- Turns with a robot's compartment door and catches a fixed, sprung bolt when the door shuts. It must push the bolt back by itself on the way.
- Datum: door axis; x toward the bolt with the door shut; z = 0 on the gear that the arm lies on. The door opens toward +y and swings 102 degrees.
- Hub: a neck 32 mm across rises through the arm; six M3 screws on a 44 mm circle, the first at 25 degrees from x.
- Bolt: 8 mm wide about y = 0, from z = -2 to 6. Its end stands at x = 84, and at x = 90 when drawn back. Its case begins at x = 92.
- Load: a hand that forces the shut door makes 29 N m about the axis.
- Dry, indoors, many cycles a day.
- 2,000 pieces yearly.

The bolt must take the full 29 N m, so the arm reaches far out: its tip is at 88.5 mm. It overlaps the bolt by 4.5 mm and stays at least 1 mm short of the bolt's drawn-back end. The force is 29 / 0.086 = 337 N.

The arm is laser-cut from 4 mm steel and lies wholly within the bolt's height. It widens toward the hub. At x = 60 it is 25.6 mm wide, and 337 N on a lever of 26 mm gives 20 MPa.

The catching face is flat and stands at y = -4.5, so the shut door has 0.5 mm of play before it meets the bolt. On the other side a ramp rises 10 mm over 14.5 mm, about 35 degrees, and pushes the bolt back as the door closes.

Round the hub the arm is a 54 mm disc with a 32.2 mm bore and six 3.4 mm holes. Tumbling takes off the burrs that would scrape the bolt, and zinc protects the steel.

The part in CadQuery (millimetres):

```python
"""Latch arm. Its ramp pushes the bolt back as the door shuts; the bolt then drops behind its square face."""

import cadquery as cq

THICK = 4
HUB_D = 32
HUB_FLANGE = 54
HUB_PCD = 44
LATCH_ANGLE = 215
LATCH_R = 92
BOLT_W = 8
BOLT_OUT = 8
BOLT_STROKE = 6


def outline(corners):
    """A plate through corners (x, y), or (x, y, radius) where the corner is rounded."""
    plate = cq.Workplane("XY").polyline([c[:2] for c in corners]).close().extrude(THICK)
    for x, y, radius in (c for c in corners if len(c) > 2):
        plate = plate.edges(cq.selectors.NearestToPointSelector((x, y, THICK / 2))).fillet(radius)
    return plate


tip, face = LATCH_R - BOLT_OUT + BOLT_STROKE - 1.5, -BOLT_W / 2 - 0.5
arm = (
    cq.Workplane("XY")
    .circle(HUB_FLANGE / 2)
    .extrude(THICK)
    .union(outline([(0, -24), (tip - 10, -24, 5), (tip, face - 5, 2), (tip, face, 0.5), (tip - 12, face, 3), (0, 24)]))
    .faces(">Z")
    .workplane(origin=(0, 0, 0))
    .hole(HUB_D + 0.2)
    .faces(">Z")
    .workplane(origin=(0, 0, 0))
    .polarArray(HUB_PCD / 2, -LATCH_ANGLE, 360, 6)
    .hole(3.4)
)

result = arm
```
